An inductive encoder's code disc, 75 inside, 89 outside and 1 thick, the upper edge of its bore chamfered 0.3, has to be carried true on the lower end of a hollow shaft, 0.8 above a fixed read head. Taking the disc's lower face as zero, the shaft ends at 5 with a 66.96 outside diameter, chamfered 0.5, a 56 bore and four M2.5 threads on a 61.5 circle, and nothing may hang below zero. A fixed sleeve of 55.56 diameter passes up through the middle, a rotor cup of 100 bore surrounds everything, and the shaft turns at up to 4 rev/s; 400 a year.

Disc and shaft must share one axis, so both seats are turned on one piece. The load is almost nothing, so 6061 does.

A lip of 74.96 centres the disc, which is bonded under a rim 2.5 thick and as wide as the disc itself. On the other side a collar reaches 2 up round the shaft's end and centres the carrier there.

The web under the shaft is 2.5 thick and sits at the top of a well 2.5 deep. The four M2.5 cap heads fill that depth exactly and end level with the disc. The bore is 56.4, a little wider than the shaft's, so if anything ever touches the sleeve it is the steel shaft and not the encoder's carrier.

The part in FreeCAD (millimetres):

```python
"""Large encoder carrier. Centres the code disc on the shaft's tail"""

from math import cos, radians, sin

import FreeCAD as App
import Part
from FreeCAD import Vector

# rear hub
hub_h = 29
# output
sleeve_d = 55
# shaft and rotor
tail_d = 68
track_d = 82

EDGE, LEAD, ROOT = 0.3, 0.5, 0.4  # broken edge, lead-in, radius in a turned corner
SLIP = 0.04
RUNNING_GAP = 0.5  # between turning and fixed metal
FLOOR_T = 4
BOSS_H = 3.5
DISC_W, DISC_T, CARRIER_T, CARRIER_LIP = 7, 1, 2.5, 2
SENSOR_H, SENSOR_GAP = 3.5, 0.8  # the read head bears 0.3 more or less gap
clearance, head_h = 2.9, 2.5  # M2.5 screws

# Levels (z_...) count from the hub's end.
z_floor = hub_h + FLOOR_T
z_boss = z_floor + BOSS_H
z_disc = z_boss + SENSOR_H + SENSOR_GAP
z_tail = z_disc + head_h + CARRIER_T
shaft_bore = sleeve_d + 2 * RUNNING_GAP
tail_end_d = tail_d - 1
bolt_circle, bolt_count, bolt_start = (tail_end_d + shaft_bore) / 2, 4, 45


def polar(diameter, angle):
    return diameter / 2 * cos(radians(angle)), diameter / 2 * sin(radians(angle))


def spots(circle, count, start):
    return [polar(circle, start + k * 360 / count) for k in range(count)]


def edges_of(profile):
    """Each corner of a turned profile (counter-clockwise) as radius, z and chamfer; an inside corner has no chamfer."""
    for before, (d, z, *size), after in zip(profile[-1:] + profile, profile, profile[1:] + profile[:1]):
        outside = (d - before[0]) * (after[1] - z) > (z - before[1]) * (after[0] - d)
        yield d / 2, z, (size[0] if size else EDGE) if outside else None


def half_section(profile):
    """The half section of a turned piece from (diameter, z, chamfer) corners: edges broken, inside corners rounded."""
    points = [Vector(d / 2, 0, z) for d, z, *_ in profile]
    corners = []
    for k, (r, z, size) in enumerate(edges_of(profile)):
        corner = Vector(r, 0, z)
        back = (points[k - 1] - corner).normalize()
        ahead = (points[(k + 1) % len(points)] - corner).normalize()
        reach = ROOT if size is None else size
        start, end = corner + back * reach, corner + ahead * reach
        if size is None:
            middle = corner + (back + ahead) * (ROOT * (1 - cos(radians(45))))
            curve = Part.Arc(start, middle, end)
        else:
            curve = Part.LineSegment(start, end)
        corners.append((start, curve, end))
    edges = []
    for k, (start, curve, _) in enumerate(corners):
        edges.append(Part.LineSegment(corners[k - 1][2], start).toShape())
        edges.append(curve.toShape())
    return Part.Face(Part.Wire(edges))


seat, lip_d = z_tail - z_disc, track_d - DISC_W - SLIP
rim_d, collar_d, well_d = track_d + DISC_W, tail_end_d + 2 * CARRIER_LIP, bolt_circle + 6
bore = shaft_bore + ROOT  # so that the shaft alone meets the sleeve
carrier_profile = [
    (well_d, 0), (lip_d, 0), (lip_d, DISC_T), (rim_d, DISC_T), (rim_d, DISC_T + CARRIER_T), (collar_d, DISC_T + CARRIER_T),
    (collar_d, seat + CARRIER_LIP), (tail_end_d, seat + CARRIER_LIP, LEAD), (tail_end_d, seat),
    (bore, seat), (bore, seat - CARRIER_T), (well_d, seat - CARRIER_T),
]

carrier = half_section(carrier_profile).revolve(Vector(0, 0, 0), Vector(0, 0, 1), 360)
holes = [
    Part.makeCylinder(clearance / 2, seat + CARRIER_LIP, Vector(x, y, 0))
    for x, y in spots(bolt_circle, bolt_count, bolt_start)
]
carrier = carrier.cut(holes)

result = carrier
Part.show(result)
```
